A belt 134 wide runs on a plastic drum 136 long, and it must not climb off towards the vehicle's body when the tug turns. This part sits on the drum's inboard end and stops it.

Datum is the drum's axis and end face. The drum's rim has a radius of 53.3 there; the belt lies from radius 54 to 60, and its lugs reach 70, where the ground is. The end face has four pegs of 6.5, 2.5 high, on radius 45 at 45 degrees, and four pilots for 3.5 mm tapping screws on radius 43.5 at 0 degrees and every 90. A bearing's outer ring, 72 to 78 across, lies flush in the face and must be kept in. A fixed flange 65 across passes through the middle. There are 7.9 mm to the next fixed plate, screw heads included.

Side push is 0.33 kN at the belt's edge. Mud and water. 4,000 a year.

The push acts at about radius 57 and the screws hold at 43.5, so the plate bends over 13.5 mm: 330 × 0.0135 = 4.5 N m. Shared by some 40 mm of width, 2.66 mm of steel sees about 94 MPa, which S235 carries. With screw heads of 2.9 on top, 2.3 mm stay free to the fixed plate.

The outside radius is 62. That is 2 above the belt's back, so the edge cannot slip over, and 8 short of hard ground.

A bore of 72 covers the face of the bearing's outer ring, and clears the fixed flange by 3.5 all round.

Holes of 6.7 go over the pegs and centre the disc; the screws pass holes of 3.9. All of it is one flat outline, so it is laser-cut, tumbled to break the edges that the belt rubs on, and zinc plated.

The model, in CadQuery:

```python
"""Inner disc."""

import math
import cadquery as cq

DISC_R, DISC_T = 62, 2.66
DRUM_SCREW_R, DRUM_SCREWS, DISC_SCREW_HOLE = 43.5, 4, 3.9  # radius and number of the drum's pilots, and the holes over them
DRUM_PEG_R = 45
DRUM_PEG_D = 6.5
BEARING_LIP = 72


def polar(r, degrees):
    return r * math.cos(math.radians(degrees)), r * math.sin(math.radians(degrees))


DRUM_SCREW_SPOTS = [polar(DRUM_SCREW_R, 360 / DRUM_SCREWS * k) for k in range(DRUM_SCREWS)]
DRUM_PEGS = [polar(DRUM_PEG_R, 45 + 90 * k) for k in range(4)]
bore = BEARING_LIP

result = (
    cq.Workplane("XY")
    .circle(DISC_R)
    .circle(bore / 2)
    .pushPoints(DRUM_SCREW_SPOTS)
    .circle(DISC_SCREW_HOLE / 2)
    .pushPoints(DRUM_PEGS)
    .circle((DRUM_PEG_D + 0.2) / 2)
    .extrude(-DISC_T)
)
```
